The cylinder that shifts a fork attachment sideways needs a fixed point on the carriage. Please design the cross member that provides it.

Datum: the rear face and top edge of the carriage's upper bar. The member is welded between two side plates whose inner faces are 430 mm apart. Above the bar, each offers an edge from 28 to 68 mm back, up to 132 mm high; lower down the plates are wider.

The cylinder's pin stands upright, 10 mm ahead of the datum face and 92 mm above the edge. It sits in two welded lugs, 90 mm wide and 55 mm high over both, centred 10 mm left of the middle. Their roots are 35 mm behind the datum face.

The cylinder works along the bar with up to 35 kN pushing and 27 kN pulling. At full lift a mast beam comes level with the member; its foremost edge is 80 mm back. 120 a year.

The force runs along the member but acts 45 mm ahead of its front face, so it twists the plate about an upright axis.

A plain rectangle of 25 mm S355 is enough: 430 x 145 mm, laser-cut, with no holes. Its middle lies 57.5 mm behind the pin, so 35 kN make 2.0 kN m, and each half takes 1.0 kN m. Over 145 x 25² / 6 that is about 67 MPa.

The front face stands 35 mm back, where the lugs end. The rear face is then 60 mm back and passes the mast beam with at least 20 mm to spare.

The plate reaches 127 mm above the bar's edge, which leaves 7.5 mm over the lugs for their weld. Downward it goes on to 18 mm below the edge. This gives 145 mm of weld at each side plate and the width that resists the twist.

CAD program (build123d, mm):

```python
"""Carriage yoke.

x runs to the left from the middle, y up from the lugs' mid-height, 92 mm above the bar's edge,
and z forward from the plate's rear face, 60 mm behind the datum face.
"""

from build123d import *

PLATE = 25
CARRIAGE_SIDE_Y = 215


def outline(points):
    """A sketch through corners (u, v) or (u, v, radius)."""
    if sum(a[0] * b[1] - a[1] * b[0] for a, b in zip(points, points[1:] + points[:1])) < 0:
        points = points[::-1]
    with BuildSketch() as sketch:
        Polygon(*[p[:2] for p in points], align=None)
        for p in points:
            if len(p) > 2:
                fillet(sketch.vertices().sort_by_distance((*p[:2], 0))[0], p[2])
    return sketch.sketch


def oblong(u0, u1, v0, v1, r=0):
    return [(u, v, r) if r else (u, v) for u, v in ((u0, v0), (u1, v0), (u1, v1), (u0, v1))]


def slab(shape, w0, w1, mode=Mode.ADD, plane=Plane.XY):
    """Extrudes corners or a sketch from w0 to w1 along the plane's normal."""
    sketch = outline(shape) if isinstance(shape, list) else shape
    extrude(plane.offset(w0) * sketch, w1 - w0, dir=plane.z_dir, mode=mode)


def block(x0, x1, y0, y1, z0, z1, r=0, mode=Mode.ADD):
    slab(oblong(x0, x1, y0, y1, r), z0, z1, mode)


with BuildPart() as part:
    block(-CARRIAGE_SIDE_Y, CARRIAGE_SIDE_Y, -110, 35, 0, PLATE)

result = part.part
```
